The rear wall of a welded machine column, through which its drive is fitted and its connectors are reached. Heights are from the wall's lower edge.

- It fits between side walls 470 apart, with its outer face flush with their rear edges: upright to 959, then leaning forward at 38° to 1,139.
- Inside, a foot plate reaches up to 21; ribs lie at 414 to 422 and from 904.
- A gear housing must pass straight through. It spans heights 515 to 835 and 149 either side of the middle.
- Connector fittings need heights 82 to 208 and 120 either side. A hand with a wrench also reaches the foot's screws there.
- Both openings get removable covers, held by M6 screws.
- Spatter and dust outside.
- 100 a year.

One sheet with one bend saves a weld across the back, so I make the upright and the leaning part together from 6 mm S235, 470 wide, with an inside radius of 10.

The upper opening is 420 high and 350 wide, centred at 659. It clears the housing by 26 at each side and 34 above, and stays between the ribs. The lower one, 180 × 280 at 144, passes the fittings and a hand. Both have 20 mm corner radii, so no crack starts from a sharp corner.

The covers' M6 screws go straight into the sheet: ten round the upper opening and six round the lower, 12 mm outside its edges. Six millimetres gives six turns of thread, enough for a cover, and needs no welded nuts. I tap them after welding, so that spatter can't spoil them.

The part in FreeCAD (millimetres):

```python
"""Column back, lying on its outer face: x runs up the wall from its lower edge.

COLUMN_TOP and the names in _Z are heights above the floor, where the lower edge is at WALL_Z.
"""

import FreeCAD as App
import Part
from FreeCAD import Vector
from math import cos, hypot, radians, sin, tan


def grid(xs, ys):
    return [(x, y) for x in xs for y in ys]


def shifted(spots, dx, dy=0):
    return [(x + dx, y + dy) for x, y in spots]


def frame_of(length, width, along, across):
    """Screws round a rectangle: so many along its length and across its width."""
    xs = [length * (k / (along - 1) - 0.5) for k in range(along)]
    ys = [width * (k / (across - 1) - 0.5) for k in range(across)]
    return grid(xs, (ys[0], ys[-1])) + grid((xs[0], xs[-1]), ys[1:-1])


DECK_Z = 232
PAD_PROUD = 2
JOINT_Z = DECK_Z + PAD_PROUD
COLUMN_TOP = 1375
COLUMN_W = 486
SIDE_T = 8
BACK_T = 6
FOOT_PROUD = 2
WALL_Z = JOINT_Z + FOOT_PROUD
COLUMN_H = COLUMN_TOP - WALL_Z
COLUMN_INSIDE_W = COLUMN_W - 2 * SIDE_T
CHAMFER_H, CHAMFER_ANGLE, BACK_BEND_R = 180, 38, 10
CHAMFER_RUN = CHAMFER_H * tan(radians(CHAMFER_ANGLE))
BACK_SETBACK = (BACK_BEND_R + BACK_T) * tan(radians(CHAMFER_ANGLE / 2))
BACK_UPRIGHT, BACK_SLANT = COLUMN_H - CHAMFER_H - BACK_SETBACK, hypot(CHAMFER_H, CHAMFER_RUN) - BACK_SETBACK
HATCH, HATCH_Z = (420, 350), 895  # height and width of the service opening
PANEL, PANEL_Z = (180, 280), 380  # the opening behind the connector plate
COVER_LAP, COVER_SCREW_IN = 24, 12


def cover_screws(opening, along, across):
    return frame_of(*(side + 2 * (COVER_LAP - COVER_SCREW_IN) for side in opening), along, across)


HATCH_SCREWS, PANEL_SCREWS = cover_screws(HATCH, 4, 3), cover_screws(PANEL, 2, 3)


def holes(spots, d):
    """Cutters for round holes in the plate."""
    return [Part.makeCylinder(d / 2, BACK_T + 2, Vector(x, y, -1)) for x, y in spots]


def window(size, at=(0, 0), corner=20):
    length, width = size
    box = Part.makeBox(length, width, BACK_T + 2, Vector(at[0] - length / 2, at[1] - width / 2, -1))
    return box.makeFillet(corner, [e for e in box.Edges if e.BoundBox.ZLength > BACK_T])


BACK_SCREWS = shifted(HATCH_SCREWS, HATCH_Z - WALL_Z) + shifted(PANEL_SCREWS, PANEL_Z - WALL_Z)

outer = BACK_BEND_R + BACK_T
side_y = -COLUMN_INSIDE_W / 2


def on_bend(r, angle, beyond=0):
    """Point at an angle round the bend, and so far beyond it along the tangent."""
    a = radians(angle)
    return Vector(
        BACK_UPRIGHT + r * sin(a) + beyond * cos(a),
        side_y,
        outer - r * cos(a) + beyond * sin(a),
    )


def bend(r, start, end):
    return Part.Arc(on_bend(r, start), on_bend(r, (start + end) / 2), on_bend(r, end)).toShape()


outer_foot, inner_foot = Vector(0, side_y, 0), Vector(0, side_y, BACK_T)
outer_top = on_bend(outer, CHAMFER_ANGLE, BACK_SLANT)
inner_top = on_bend(BACK_BEND_R, CHAMFER_ANGLE, BACK_SLANT)
profile = Part.Wire([
    Part.makeLine(outer_foot, on_bend(outer, 0)),
    bend(outer, 0, CHAMFER_ANGLE),
    Part.makeLine(on_bend(outer, CHAMFER_ANGLE), outer_top),
    Part.makeLine(outer_top, inner_top),
    Part.makeLine(inner_top, on_bend(BACK_BEND_R, CHAMFER_ANGLE)),
    bend(BACK_BEND_R, CHAMFER_ANGLE, 0),
    Part.makeLine(on_bend(BACK_BEND_R, 0), inner_foot),
    Part.makeLine(inner_foot, outer_foot),
])
back = Part.Face(profile).extrude(Vector(0, COLUMN_INSIDE_W, 0))
back = back.cut([
    window(HATCH, (HATCH_Z - WALL_Z, 0)),
    window(PANEL, (PANEL_Z - WALL_Z, 0)),
    *holes(BACK_SCREWS, 6),
])

result = back
Part.show(result)
```
